- The port edge of an underwater robot's curved back: it closes the side and carries a glued panel.
- Axes: x to port from the centre line, y aft from the robot's middle, z up from the flange that it stands on.
- Flange below, on the robot's black shell: from y −186 to 192, 3 mm thick, with 4 mm holes at x 84.5, y −116, 20 and 145. A lip stands outside it, inner face at x 89, up to z 10.5 at y 60 and lower toward both ends, on a radius of 3,500. At the front a wall stands on the flange from y −186 to −183, out to x 80 and up to z 8.3.
- Panel: 3 mm thick, top on a radius of 1,100 with its crown at z 33.5, y 48. Its edge is at x 80 at y −182 and 162, and at x 88 midway. At the crown a bite in this edge, 36 mm long and 3 mm deep, lets the air out.
- Tail cover: meets the rail at x 79.7, from y 98 aft.
- The back runs from y −186 to 224.
- The space below floods, and its air must leave at the crown. Handling loads only.
- 60 a year.

The rail changes section all the way along, and there is one a robot, so it is printed in PA12 and painted. It is 410 mm long. Laid at 25° it needs about 370 mm of the powder bed's length.

A ledge 3.3 mm thick reaches in to x 68. It gives the glue 12 mm of width at the front and up to 20 mm at the panel's waist. The recess leaves 0.3 mm around the panel, whose top then lies flush. Aft of y 97 the ledge stops, because the tail cover carries the panel there.

The foot stands just inside the flange's lip, which hides the joint. Three tapping screws come up from below into 2.7 mm holes 12 deep, so none shows on the back.

At the crown the ledge is cut away for 36 mm, so trapped air can reach the bite in the panel's edge and leave.

CAD program (FreeCAD, mm):

```python
"""Rail port."""

import math
import FreeCAD as App
import Part
from FreeCAD import Vector

PILOT = {2.2: 1.7, 2.9: 2.3, 3.5: 2.7, 4.2: 3.2}  # for tapping screws
WALL = 3
GAP = 0.3
DECK_Z = 120
ARCH_R, ARCH_Y, ARCH_Z = 1100, 48, 190.5
SHEER_R, SHEER_Y, SHEER_Z = 3500, 60, 168  # the line where the silver rails meet the black shell
BACK_Z, BACK_FRONT, BACK_END, RAIL_BEVEL = 157, -186, 224, 4.5
BACK_ROWS = [(BACK_FRONT, 90, 86), (-90, 95, 88.5), (20, 98, 88.5), (130, 96, 88.5), (BACK_END, 89, 85)]  # y, half width, and that of the foot
RAIL_SLANT = 25  # the back is longer than the powder bed, so each rail is a piece of its own, with a seam to the tail deck
LEDGE_X, TAIL_FRONT = 68, 98  # under the panel
PANEL_X, PANEL_WAIST, PANEL_T, PANEL_FRONT, PANEL_END = 80, 88, 3, -182, 162
SHELL_END = 192
BACK_SCREWS = [(84.5, -116), (84.5, 20), (84.5, 145)]
VENT_L = 36


def outline(points):
    """A face through points (x, y, z)."""
    return Part.Face(Part.makePolygon([Vector(*p) for p in points + points[:1]]))


def block(x, y, z):
    """A box between the limits x, y and z."""
    return Part.makeBox(x[1] - x[0], y[1] - y[0], z[1] - z[0], Vector(x[0], y[0], z[0]))


def fair(rows, count):
    """Rows at even steps, on curves through the given ones that never overshoot them."""
    rates = [[(v - u) / (b[0] - a[0]) for u, v in zip(a, b)] for a, b in zip(rows, rows[1:])]
    slopes = [rates[0], *([2 * p * q / (p + q) if p * q > 0 else 0 for p, q in zip(a, b)] for a, b in zip(rates, rates[1:])), rates[-1]]
    out = []
    for i in range(count):
        s = rows[0][0] + i * (rows[-1][0] - rows[0][0]) / (count - 1)
        k = max(j for j in range(len(rows) - 1) if rows[j][0] <= s + 1e-9)
        h = rows[k + 1][0] - rows[k][0]
        t = (s - rows[k][0]) / h
        out.append([(1 + 2 * t) * (1 - t) ** 2 * a + t * (1 - t) ** 2 * h * p + t * t * (3 - 2 * t) * b + t * t * (t - 1) * h * q for a, b, p, q in zip(rows[k], rows[k + 1], slopes[k], slopes[k + 1])])
    return out


def arch_z(y, drop=0):
    return ARCH_Z - ARCH_R + math.sqrt((ARCH_R - drop) ** 2 - (y - ARCH_Y) ** 2)


def under_arch(drop):
    """All that lies more than drop under the arch of the back."""
    ends = (BACK_FRONT - 20, BACK_END + 20)
    start, middle, end = (Vector(-120, y, arch_z(y, drop)) for y in (ends[0], ARCH_Y, ends[1]))
    top = Part.Arc(start, middle, end).toShape()
    sides = Part.makePolygon([end, Vector(-120, ends[1], DECK_Z), Vector(-120, ends[0], DECK_Z), start])
    return Part.Face(Part.Wire([top] + sides.Edges)).extrude(Vector(240, 0, 0))


def panel_plan(grow=0):
    """The panel's port half."""
    x, front, end = PANEL_X + grow, PANEL_FRONT - grow, PANEL_END + grow
    side = Part.Arc(Vector(x, front, 0), Vector(PANEL_WAIST + grow, (front + end) / 2, 0), Vector(x, end, 0)).toShape()
    rest = Part.makePolygon([Vector(x, end, 0), Vector(0, end, 0), Vector(0, front, 0), Vector(x, front, 0)])
    return Part.Face(Part.Wire([side] + rest.Edges))


def panel_edge(y):
    """Half the panel's width at y."""
    half, bulge = (PANEL_END - PANEL_FRONT) / 2, PANEL_WAIST - PANEL_X
    radius = (half ** 2 + bulge ** 2) / (2 * bulge)
    return PANEL_WAIST - radius + math.sqrt(radius ** 2 - (y - PANEL_FRONT - half) ** 2)


def sheer_z(y):
    return SHEER_Z - SHEER_R + math.sqrt(SHEER_R ** 2 - (y - SHEER_Y) ** 2)


def rail_section(y, half, foot):
    """Across both rails: a foot inside the shell's lip, a flank, a crease and a bevel."""
    low, top = sheer_z(y), arch_z(y)

    def place(s, x, share):
        return Vector(s * x, y, low + share * (top - low))

    def flank(s):
        return Part.Arc(place(s, half - 2.5, 0), place(s, half - 0.6, 0.28), place(s, half, 0.56)).toShape()

    def bevel(s):
        return Part.Arc(place(s, half, 0.56), place(s, half - 0.4 * RAIL_BEVEL, 0.81), place(s, half - RAIL_BEVEL, 1)).toShape()

    crown = Part.LineSegment(place(1, half - RAIL_BEVEL, 1), place(-1, half - RAIL_BEVEL, 1)).toShape()
    under = Part.makePolygon([
        place(-1, half - 2.5, 0),
        Vector(-foot, y, low),
        Vector(-foot, y, BACK_Z),
        Vector(foot, y, BACK_Z),
        Vector(foot, y, low),
        place(1, half - 2.5, 0),
    ])
    return Part.Wire([flank(1), bevel(1), crown, bevel(-1), flank(-1)] + under.Edges)


def back_skin():
    """The silver back, hollowed on the port side; the rail is cut from it."""
    room = block((0, PANEL_X + 3), (BACK_FRONT + 8, SHELL_END - WALL), (BACK_Z - 1, BACK_Z + 49))
    corners = [e for e in room.Edges if e.BoundBox.ZLength > 40 and e.CenterOfMass.x > PANEL_X]
    room = room.makeFillet(6, corners).common(under_arch(PANEL_T + GAP + WALL))
    room = room.cut([Part.makeCylinder(9 / 2, 50, Vector(x, y, BACK_Z - 2)) for x, y in BACK_SCREWS])

    recess = panel_plan(GAP).extrude(Vector(0, 0, ARCH_Z + 5 - BACK_Z))
    recess.translate(Vector(0, 0, BACK_Z))
    recess = recess.cut(under_arch(PANEL_T))

    back = Part.makeLoft([rail_section(*row) for row in fair(BACK_ROWS, 11)], True, False, False, 8)
    tail = outline([
        (-100, SHELL_END, BACK_Z),
        (-100, BACK_END + 2, arch_z(BACK_END) - 4),
        (-100, BACK_END + 2, BACK_Z - 5),
        (-100, SHELL_END, BACK_Z - 5),
    ]).extrude(Vector(200, 0, 0))
    back = back.cut(tail).cut(recess).cut(room)
    return back.cut([Part.makeCylinder(PILOT[3.5] / 2, 12, Vector(x, y, BACK_Z)) for x, y in BACK_SCREWS])


def make_rail_port():
    """With the ledge that the panel is glued on. Drawn with the flange's top at z = 157, then turned 25 degrees about x, as it lies in the printer."""
    edge, front, rear = PANEL_X + GAP, PANEL_FRONT + 1, TAIL_FRONT - 2 * GAP
    rail = outline([
        (edge, -200, 0), (120, -200, 0), (120, 240, 0), (edge, 240, 0),
        (edge, rear, 0), (LEDGE_X, rear, 0), (LEDGE_X, front, 0), (edge, front, 0),
    ]).extrude(Vector(0, 0, 200))
    rail = back_skin().common(rail)
    rail = rail.cut(block((LEDGE_X - 1, panel_edge(ARCH_Y + VENT_L / 2)), (ARCH_Y - VENT_L / 2, ARCH_Y + VENT_L / 2), (ARCH_Z - 10, ARCH_Z)))  # the air's way to the crown's vent
    return rail.rotated(Vector(0, 0, 0), Vector(1, 0, 0), RAIL_SLANT)


result = make_rail_port()
Part.show(result)
```
